Between a robot's tool flange and its welding torch mount, this piece must carry the torch and block the welding current. 300 a year.

Datum: the flange's axis and face.
- Flange (hole pattern of ISO 9409-1-40-4-M6): 64 mm across, with a recess of 25 mm, 6 mm deep. Four M6 screws on a 40 mm circle, at 45°. A 6 mm dowel at (20, 0) stands 8 mm out.
- Torch mount: a metal disc, 52 mm across, on the other side. Two 6 mm dowels at (0, 16) and (0, −12) stand 6 mm out of it.
- The same four screws clamp everything, with 9 kN each. Sleeves round their shanks and insulating washers, 3 mm thick, under their heads already insulate them from the mount.
- Peak twist from the robot: 33 N m.
- Heat, spatter and metal dust near the arc.

The material must insulate, stay stiff under clamping and stand warmth. Phenolic laminate does, and a soft plastic would creep and loosen the screws. The clamped face carries 36,000 / 1,900 ≈ 19 MPa.

The disc is turned from rod, 66 mm across and 16 mm thick. It overhangs the flange by 1 mm, which lengthens the path for dust to bridge. A spigot 4 mm high centres it in the recess.

No metal part passes through from side to side except the sleeved screws. The flange's dowel enters a blind hole 8.5 mm deep, with at least 5.7 mm of laminate beyond its drilled tip. The mount's two dowels enter blind holes 7 mm deep from the other face, with about 7 mm beyond.

If the dowels alone took the twist, the mount's pair, 28 mm apart, would carry 1.2 kN each. That is 1,180 / (6 × 6) ≈ 33 MPa on the hole walls.

CAD program (CadQuery, mm):

```python
"""Insulator."""

import math
import cadquery as cq

LEAD = 0.5
FIT = 0.04
CLEAR = {3: 3.4, 4: 4.5, 5: 5.5, 6: 6.6, 8: 9, 10: 11, 12: 13.5, 16: 18}


def circle(pcd, count, start=0):
    """Points on a bolt circle."""
    return [(pcd / 2 * math.cos(a), pcd / 2 * math.sin(a)) for a in (math.radians(start + 360 * k / count) for k in range(count))]


FLANGE_D = 64
FLANGE_RECESS = 25
TOOL_SCREWS, TOOL_DOWEL = circle(40, 4, 45), circle(40, 1)
MOUNT_DOWELS = [(0, 16), (0, -12)]  # unequal, so that the mount fits one way only
INSULATOR_T = 16


def turned(points):
    """A body of revolution about z, from (radius, z) corners."""
    return cq.Workplane("XZ").polyline(points).close().revolve(360, (0, 0, 0), (0, 1, 0))


def pin_hole(d, depth):
    """A blind reamed hole."""
    return turned([(0, 0), (d / 2, 0), (d / 2, -depth), (0, -depth - 0.3 * d)])


r, spigot = FLANGE_D / 2 + 1, (FLANGE_RECESS - FIT) / 2
disc = turned([(0, -4), (spigot - LEAD, -4), (spigot, LEAD - 4), (spigot, 0), (r, 0), (r, INSULATOR_T - LEAD), (r - LEAD, INSULATOR_T), (0, INSULATOR_T)])
disc = (
    disc.copyWorkplane(cq.Workplane("XY", origin=(0, 0, INSULATOR_T)))
    .pushPoints(TOOL_SCREWS)
    .hole(CLEAR[6])
)
for x, y in TOOL_DOWEL:
    disc = disc.cut(pin_hole(6, 8.5).rotate((0, 0, 0), (1, 0, 0), 180).translate((x, y, 0)))
for x, y in MOUNT_DOWELS:
    disc = disc.cut(pin_hole(6, 7).translate((x, y, INSULATOR_T)))

result = disc
```
